Job: a gear wheel in the slow end of a mini servo's train, 1,500 a year. It sits on a steel pinion's stub and turns it.

The stub has 12 teeth of module 0.3, 20 degrees, shift +0.5, cut short to 3.8 mm across, and is 1.8 long. Measure heights from the step at its root. The wheel is driven by a 9-tooth pinion of the same module and angle, shift +0.5, on an axis 6.75 mm away, with teeth from -0.9 to 1.8. We want a reduction of 4.

Space is tight. Another gear's face lies at -0.2, and a shaft collar at 2.0. The output shaft, 3.58 mm across there, stands 7.49 mm from your axis on the side away from the driving pinion. The housing wall is at 6.05.

At stall the wheel delivers 0.26 N m, in short spells, either way. It runs in grease at up to 385 rpm.

A reduction of 4 from nine teeth needs 36. Nine and 36 teeth have a standard distance of 6.75, so the wheel is shifted inward by the half module that the pinion is shifted out. Its tips then measure 11.1 across and pass the output shaft by 7.49 - 1.79 - 5.55 = 0.15.

The wheel fills the stub's 1.8 length. Tooth force is 0.26 / 0.0054 = 48 N, and bending about 3 × 48 / (1.8 × 0.3) = 270 MPa with a form factor of 3. Case-hardened 16MnCr5 carries that and resists wear in both directions.

It is a plain disc, with no hub, as there is no height for one. The hole is broached to the stub's tooth form, and the teeth are hobbed on that hole so that both run true. The hole is 0.01 tight on the stub's tips; more would strain the hardened corners. The flanks key it, and 0.08 of clearance at the stub's roots keeps them from taking the fit.

The part in build123d (millimetres):

```python
"""Third wheel."""

import math
from collections import namedtuple
from build123d import *

MODULE = 0.3  # the finest hob, in the fast stages too
PRESSURE_ANGLE, SHIFT, TOPPING, BACKLASH = 20, 0.5, 0.1, 0.01  # the backlash is each gear's share
Gear = namedtuple("Gear", "teeth shift")
THIRD_WHEEL = Gear(36, -SHIFT)
THIRD_PINION = Gear(12, SHIFT)


def involute(angle):
    return math.tan(angle) - angle


def tip_d(gear):
    return MODULE * (gear.teeth + 2 + 2 * gear.shift) - (TOPPING if gear.shift > 0 else 0)


def root_d(gear):
    return MODULE * (gear.teeth - 2.5 + 2 * gear.shift)


CENTRE_PIN_D = 1.5
PRESS = 0.01
Pinion = namedtuple("Pinion", "gear pin length stub_d stub_l")
THIRD = Pinion(THIRD_PINION, CENTRE_PIN_D, 5.2, 3.8, 1.8)
STUB_ROOT_PLAY = 0.08


def gear_plan(gear, outside=None, backlash=BACKLASH, root_play=0):
    """An involute gear with round roots and a tooth on +X; its teeth are cut short at outside, if that is given."""
    alpha = math.radians(PRESSURE_ANGLE)
    base, root, tip = MODULE * gear.teeth / 2 * math.cos(alpha), root_d(gear) / 2, (outside or tip_d(gear)) / 2
    thickness = math.pi / 2 + 2 * gear.shift * math.tan(alpha) - backlash / MODULE
    start = max(base, root + 0.45 * MODULE)
    radii = [start + (tip - start) * (k / 4) ** 1.5 for k in range(5)]

    def at(r, tooth, side=0):
        roll = math.acos(min(base / r, 1))
        half = thickness / gear.teeth + involute(alpha) - involute(roll)
        angle = math.tau * tooth / gear.teeth + side * half
        return r * math.cos(angle), r * math.sin(angle)

    edges = []
    for k in range(gear.teeth):
        for side in (-1, 1):
            edges.append(Edge.make_spline([Vector(at(r, k, side)) for r in radii]))
        edges.append(Edge.make_three_point_arc(at(tip, k, -1), at(tip, k), at(tip, k, 1)))
        edges.append(Edge.make_three_point_arc(at(start, k, 1), at(root + root_play, k + 0.5), at(start, k + 1, -1)))
    plan = Face(Wire(edges))
    return plan if plan.normal_at().Z > 0 else -plan


def stub_socket(pinion):
    """The toothed hole for a pinion's stub: tight on the ground tips, keyed by the flanks, and clear of the roots."""
    return gear_plan(pinion.gear, pinion.stub_d - PRESS, root_play=STUB_ROOT_PLAY)


gear = THIRD_WHEEL
pinion = THIRD

teeth, socket = gear_plan(gear), stub_socket(pinion)
with BuildPart() as wheel:
    extrude(teeth, pinion.stub_l)
    extrude(socket, pinion.stub_l, mode=Mode.SUBTRACT)

result = wheel.part
```
